The fastest gear after the motor in a ride-on car's drive, at about 1,670 rpm. It takes the motor's pinion at 7.2:1 and drives the next wheel. Measure heights from its resting face, in mm.

- Pin: fixed, greased, hardened steel, 4.9 up to height 15.7. A stop above at 16.8; 0.6 of end float.
- Seat: the end of a 9 mm polypropylene post round the pin, which stands on the floor at height -2.4.
- Motor pinion: steel, 10 teeth, module 0.7, 20 degrees, shift +0.55, root radius 2.77, at 28.7 centres, height -3.3 to 7.2.
- Next wheel: nylon, 39 teeth, module 1.25, 25 degrees, shift -0.25, at 30 centres on the other side, height 5.6 to 15.6, thickening upward by 1 degree. Its teeth are thinned by 0.3 for the backlash of this mesh.
- Room under that wheel: radius 26.2, height -2.4 to 5.6.
- Stall, for seconds: 29 N from the motor, 116 N to the next wheel.
- Both directions; 300,000 a year.

Speed matters more than force on the input side, so the 72-tooth wheel is only 6 mm wide. Acetal suits both partners, steel and nylon, and comes from the mould ready to run.

The wheel's teeth are shifted inward by 0.55 modules to keep the 28.7 mm centres. They are long, with an addendum of 1.25 modules, so they stay engaged if the moulded centres drift apart, and still clear the pinion's roots by 0.24 mm.

A 2.2 mm web carries nine ribs, one behind each tooth of the small pinion, which carry the torque in from the rim. The pinion has 9 teeth, shifted outward by 0.25 modules against undercut and tapered against its wheel.

The bore is straight for 7.5 mm at the pinion's end, with 0.2 mm of play on the pin, and drafted below. A 10 mm ring, 0.5 mm high, takes the thrust.

The model, in FreeCAD:

```python
"""First gear. Heights here count from 4.8 below its resting face, which lies at FIRST_HUB_Z."""

import math
import FreeCAD as App
import Part
from FreeCAD import Vector


class Teeth:
    def __init__(
        self,
        count,
        module,
        pressure_angle,
        shift,  # profile shift, in modules
        addendum,  # in modules
        dedendum,  # in modules; the tip clearance allows for moulded centres and for nylon's swell
        thinning,  # of each tooth at the pitch circle, for backlash
        draft=0,  # on moulded teeth over 8 mm long; each wheel tapers against its pinion, so that they bear over their whole width
    ):
        self.count = count
        self.module = module
        self.pressure_angle = pressure_angle
        self.shift = shift
        self.thinning = thinning
        self.draft = draft
        self.pitch_r = module * count / 2
        self.tip_r = self.pitch_r + module * (shift + addendum)
        self.root_r = self.pitch_r + module * (shift - dedendum)


FIRST_WHEEL = Teeth(72, 0.7, 20, -0.55, 1.25, 1.3, 0.25)
FIRST_PINION = Teeth(9, 1.25, 25, 0.25, 0.95, 1.25, 0, 1)
END_FLOAT, LEVEL_GAP = 0.6, 1  # of each gear, and between two wheels
FIRST_WHEEL_Z, FIRST_WHEEL_W = 3.4, 6
SECOND_WHEEL_Z, SECOND_WHEEL_W = FIRST_WHEEL_Z + FIRST_WHEEL_W + LEVEL_GAP, 10
FIRST_TOP = SECOND_WHEEL_Z + SECOND_WHEEL_W + END_FLOAT  # end of the first gear's pinion
WEB = 2.2
HUB_D, HUB_H = 10, 0.5  # a low thrust ring under the web
FIRST_HUB_Z = FIRST_WHEEL_Z + (FIRST_WHEEL_W - WEB) / 2 - HUB_H
RIM = 2.2
GEAR_RIB = 1.2
PIN_D = 5
PIN_PLAY = 0.1
PIN_LOW_D = PIN_D - PIN_PLAY
BORE_PLAY = 0.2
FIRST_LAND = 7.5
DRAFT, FINE_DRAFT = 1, 0.6
LEAD_IN = 0.4
ROOT_R = 0.6
Z_AXIS = Vector(0, 0, 1)


def lean(height, angle=DRAFT):
    """How far a drafted wall moves over that height."""
    return height * math.tan(math.radians(angle))


def polar(radius, angle, z=0):
    return Vector(radius * math.cos(angle), radius * math.sin(angle), z)


def spline(points):
    curve = Part.BSplineCurve()
    curve.interpolate(points)
    return curve.toShape()


def gear_outline(teeth, z, grow=0.0):
    """Involute teeth with round roots at height z, one of them along +x; grow moves the outline outward for draft."""
    alpha = math.radians(teeth.pressure_angle)
    base_r, step = teeth.pitch_r * math.cos(alpha), 2 * math.pi / teeth.count
    thickness = teeth.module * (math.pi / 2 + 2 * teeth.shift * math.tan(alpha)) - teeth.thinning
    half = thickness / (2 * teeth.pitch_r) + math.tan(alpha) - alpha + grow / base_r
    root_r, tip_r, gap = teeth.root_r + grow, teeth.tip_r + grow, step / 2 - half
    # each flank begins where one round root touches it, or just over the base circle if the root lies deeper
    first = min((k / 1000 for k in range(60, 1000)), key=lambda t: abs(base_r * (t + math.tan(math.pi / 4 - (t + gap) / 2)) - root_r))
    last = math.sqrt((tip_r / base_r) ** 2 - 1)
    rolls = [first + (last - first) * math.sqrt(k / 4) for k in range(5)]
    flank = [(base_r * math.hypot(1, t), half - t + math.atan(t)) for t in rolls]
    edges = []
    for at in (k * step for k in range(teeth.count)):
        rise = [polar(r, at - a, z) for r, a in flank]
        fall = [polar(r, at + a, z) for r, a in flank[::-1]]
        following = polar(flank[0][0], at + step - flank[0][1], z)
        edges += [
            spline(rise),
            Part.Arc(rise[-1], polar(tip_r, at, z), fall[0]).toShape(),
            spline(fall),
            Part.Arc(fall[-1], polar(root_r, at + step / 2, z), following).toShape(),
        ]
    return Part.Wire(edges)


def drafted_teeth(teeth, z0, z1, true_z, way):
    """Teeth from z0 to z1, true to size at true_z, that widen upward (1) or downward (-1)."""
    ends = [gear_outline(teeth, z, way * lean(z - true_z, teeth.draft)) for z in (z0, z1)]
    return Part.makeLoft(ends, True, True)


def pocket_outline(teeth, ribs, z, inset=0.0):
    """The pocket between two radial ribs at height z, centred on +x; inset moves its walls inward for draft."""
    half, corner = math.pi / ribs, 2 * ROOT_R
    reach = GEAR_RIB / 2 + corner  # from a rib's middle to the centres of the corners
    inner, outer = reach / math.sin(half), teeth.root_r - RIM - corner
    turn, r = half - math.asin(reach / outer), corner - inset
    square = half + math.pi / 2
    centre = polar(outer, turn, z)
    upper = [
        polar(inner, 0, z) + polar(r, square),
        centre + polar(r, square),
        centre + polar(r, (square + turn) / 2),
        polar(outer + r, turn, z),
    ]
    lower = [Vector(p.x, -p.y, p.z) for p in upper]
    return Part.Wire([
        Part.LineSegment(upper[0], upper[1]).toShape(),
        Part.Arc(upper[1], upper[2], upper[3]).toShape(),
        Part.Arc(upper[3], polar(outer + r, 0, z), lower[3]).toShape(),
        Part.Arc(lower[3], lower[2], lower[1]).toShape(),
        Part.LineSegment(lower[1], lower[0]).toShape(),
        Part.Arc(lower[0], polar(inner - r, 0, z), upper[0]).toShape(),
    ])


def round_floor(pocket, z):
    """Round the edges of a pocket's floor, which lies at height z."""
    return pocket.makeFillet(ROOT_R, [e for e in pocket.Edges if abs(e.CenterOfMass.z - z) < 0.01])


def wheel_pockets(teeth, face_z, web_z, ribs=0):
    """The coring of one side of a wheel, from its face to its web, and between radial ribs."""
    depth = abs(web_z - face_z)
    inset = lean(depth, FINE_DRAFT)
    if not ribs:
        r = teeth.root_r - RIM
        way = Vector(0, 0, math.copysign(1, web_z - face_z))
        return [round_floor(Part.makeCone(r, r - inset, depth, Vector(0, 0, face_z), way), web_z)]
    ends = [pocket_outline(teeth, ribs, web_z, inset), pocket_outline(teeth, ribs, face_z)]
    pocket = round_floor(Part.makeLoft(ends, True, True), web_z)
    return [pocket.rotated(Vector(), Z_AXIS, (k + 0.5) * 360 / ribs) for k in range(ribs)]


def gear_bore(journal_d, z, top, land):
    """The gear's bore, from its lead-in at height z to the pinion's end."""
    r, foot = (journal_d + BORE_PLAY) / 2, top - land
    widest = r + lean(foot - z - LEAD_IN, FINE_DRAFT)
    points = [(0, top), (r, top), (r, foot), (widest, z + LEAD_IN), (widest + LEAD_IN, z), (0, z), (0, top)]
    profile = Part.Face(Part.makePolygon([Vector(x, 0, h) for x, h in points]))
    return profile.revolve(Vector(), Z_AXIS, 360)


top, web = FIRST_WHEEL_Z + FIRST_WHEEL_W, FIRST_HUB_Z + HUB_H
gear = Part.Face(gear_outline(FIRST_WHEEL, FIRST_WHEEL_Z)).extrude(Vector(0, 0, FIRST_WHEEL_W))
gear = gear.cut(wheel_pockets(FIRST_WHEEL, FIRST_WHEEL_Z, web))
gear = gear.cut(wheel_pockets(FIRST_WHEEL, top, web + WEB, ribs=FIRST_PINION.count))
gear = gear.fuse(drafted_teeth(FIRST_PINION, web + WEB / 2, FIRST_TOP, SECOND_WHEEL_Z + SECOND_WHEEL_W / 2, -1))
gear = gear.fuse(Part.makeCone(HUB_D / 2, HUB_D / 2 + lean(HUB_H), HUB_H, Vector(0, 0, FIRST_HUB_Z))).removeSplitter()
gear = gear.cut(gear_bore(PIN_LOW_D, FIRST_HUB_Z, FIRST_TOP, FIRST_LAND))

result = gear
Part.show(result)
```
